Water leaves a pool robot's debris basket through filter panels. This one fills each long side. Datum: the centre of the opening, on the inner face of the wall.

- Opening: 204 x 136 mm, corners of 4 mm radius. The wall is 2.7 mm thick at the lower edge and 4.0 mm at the upper.
- Filter medium: bought polyester mesh, 100 micron, 0.3 mm thick, cut to size.
- Flow runs from inside to outside. With blocked mesh up to 9 kPa, about 250 N over the panel.
- Fitted from inside the basket; the owner can take it out to wash it.
- No gap that lets grit past the mesh.
- Chlorinated water, hosing, brushing. 60,000 a year.

The flow pushes outward, so the wall should take the load and not the clips. A flange 2 mm thick overlaps the opening by 3.5 mm all round on the inside, and the pressure seats it. Four small barbs on the short edges, 0.5 mm proud, only hold the panel while the pump is off, and PP gives enough for them to snap in and out.

The mesh is laid in the mould and the PP frame is moulded over its edge, which leaves no gap for grit and needs no glue. The mould halves pinch it flat.

Mesh alone would belly out under 250 N. Three upright bars and one level bar, about 3 mm wide, divide it into eight bays of about 48 x 63 mm. On the mesh's inner side the uprights stand 15 mm deep and the level bar 5 mm, and they cover little of it. The flow pulls the mesh away from them, so it hangs on the melt that has soaked into its weave; that bond is to be tested. Two slides form the barbs.

Blocked mesh sets the depth of the upright bars. Each carries a strip 51 mm wide, so 0.46 N/mm over a span of 129 mm. That bends it with about 950 N mm, which would be 84 MPa in a section of 2.7 x 5 mm, and PP yields at about 30 MPa. At 15 mm deep, with the same tip width and draft, the stress is about 9 MPa and the bow about 1.5 mm. The level bar spans only from one upright to the next, so 5 mm is enough for it.

The part in CadQuery (millimetres):

```python
"""Long panel."""

import math
import cadquery as cq

PANE_HEIGHT = 136
LONG_PANE = 204
MESH = 0.3
PANE_BARBS = (34, -34)
PANE_BARB_Z = -4.4
PANE_RIB = 5
PANE_UPRIGHT = 15  # the upright bars carry the load of blocked mesh from edge to edge


def tan(degrees):
    return math.tan(math.radians(degrees))


def pane(width, inset):
    """The pane's rounded outline, drawn in by inset."""
    return (
        cq.Sketch()
        .rect(width - 2 * inset, PANE_HEIGHT - 2 * inset)
        .vertices()
        .fillet(max(4 - inset, 0.3))
    )


def prism(width, start, end, inset, draft):
    """The pane's outline from start to end; it narrows toward end."""
    last = pane(width, inset + abs(end - start) * tan(draft))
    return (
        cq.Workplane("XY", origin=(0, 0, start))
        .placeSketch(pane(width, inset), last.moved(cq.Location(cq.Vector(0, 0, end - start))))
        .loft(ruled=True)
    )


def bar(x, across, along, deep, end, draft=1.5):
    """A bar of the grid from its crest at deep down to end, where it is wider."""
    spread = 2 * (deep - end) * tan(draft)
    return (
        cq.Workplane("XY", origin=(x, 0, deep))
        .rect(across, along)
        .workplane(offset=end - deep)
        .rect(across + spread, along + spread)
        .loft(ruled=True)
    )


width = LONG_PANE
bays = 4
depth, edge = 6, width / 2

# The medium, and the room on its inner side
medium = cq.Workplane("XY", origin=(0, 0, -MESH)).box(
    width - 5, PANE_HEIGHT - 5, MESH, centered=(True, True, False)
)
over = cq.Workplane("XY").box(width - 5, PANE_HEIGHT - 5, 3, centered=(True, True, False))

bars = [width * (k / bays - 0.5) for k in range(1, bays)]
# each bar's place, size and depth
grid = [(0, width, 2.6, PANE_RIB), *((x, 2.6, PANE_HEIGHT, PANE_UPRIGHT) for x in bars)]

room = prism(width, 2, -depth, 3.6, 1.5).intersect(over)
for x, across, along, deep in grid:
    room = room.cut(bar(x, across, along, deep, -depth))
room = room.cut(
    cq.Workplane("XY")
    .pushPoints([(x, PANE_HEIGHT / 2 - 5) for x in bars[::2]])
    .circle(8)
    .extrude(2)
)

barb = [
    (-1, PANE_BARB_Z + 0.7),
    (-0.17, PANE_BARB_Z + 0.7),
    (0.5, PANE_BARB_Z),
    (-0.3, PANE_BARB_Z - 1.4),
    (-1, PANE_BARB_Z - 1.4),
]

panel = (
    cq.Workplane("XY")
    .placeSketch(pane(width, -3.5))
    .extrude(2)
    .union(prism(width, 0, -depth, 0.1, 1))
)
for s in (1, -1):
    for y in PANE_BARBS:
        panel = panel.union(
            cq.Workplane("XZ", origin=(0, y, 0))
            .polyline([(s * (edge + u), z) for u, z in barb])
            .close()
            .extrude(6, both=True)
        )

panel = panel.cut(room).cut(prism(width, -depth, 2, 3.6, 1.5).cut(over))
for x, across, along, deep in grid:
    panel = panel.union(bar(x, across, along, deep, 2))
panel = panel.cut(medium)

result = panel
```
